- Ends the opening stroke of a 0.6 kg sliding glass door, at both its lower and upper edge.
- Datum: the end of the track towards which the door opens.
- The closed door's leading edge is 220 mm from the datum. It must travel at least 160 mm, and must stop short of a grip on the other door, whose near side is 38 mm from the datum while that door is shut.
- The track's grooves are 4.8 mm wide; the door is 4 mm thick.
- Below, there is 4.5 mm of height between the runner that the door rides on and an upright that stands on the track. Above, the door reaches 5.5 mm into a groove 12 mm deep.
- Bare glass edge on contact; damp air, 20 to 40 °C.
- 4,000 a year, all alike.

A glass edge needs a soft stop, and damp air needs a rubber that lasts, so this is EPDM strip, cut square from stock and glued into the groove.

The length sets the travel. At 40 mm from the track's end, the door runs 220 − 40 = 180 mm and stops 2 mm short of the grip, which leaves something for the rubber to squash.

The width is the groove's own 4.8 mm, so the walls hold the strip on both sides. The height is 4 mm, which fits under the upright with 0.5 mm to spare and meets the door's edge over its full 4 mm thickness. The same block works above, set near the groove's mouth, where the door reaches deep enough to meet it. One plain block therefore serves all four places.

CAD program (OpenSCAD, mm):

```openscad
// Buffer. The origin is midway along its length, 20 mm from the track's end, on the underside at one long edge.

$fn = 96;

GLASS = 4;
TANK_W = 500;
INSIDE_W = TANK_W - 2 * GLASS;
GROOVE = 4.8;
WEB = 1.5;
RUNNER_R = 1;  // half-round bead that a door rides on
CUT_PLAY = 0.5;  // at each end of a sawn length that goes between two faces
TRACK_L = INSIDE_W - 2 * CUT_PLAY;
DOOR_W = 269;
TRAVEL = 180;  // buffers stop each door 2 mm before glass and grip meet
DOOR_X = INSIDE_W / 2 - WEB - RUNNER_R - DOOR_W / 2;
BUFFER_L = TRACK_L / 2 - (DOOR_W / 2 - DOOR_X) - TRAVEL;
BUFFER_H = 4;
length = BUFFER_L;
width = GROOVE;
thickness = BUFFER_H;

translate([-length / 2, 0, 0])
    cube([length, width, thickness]);
```
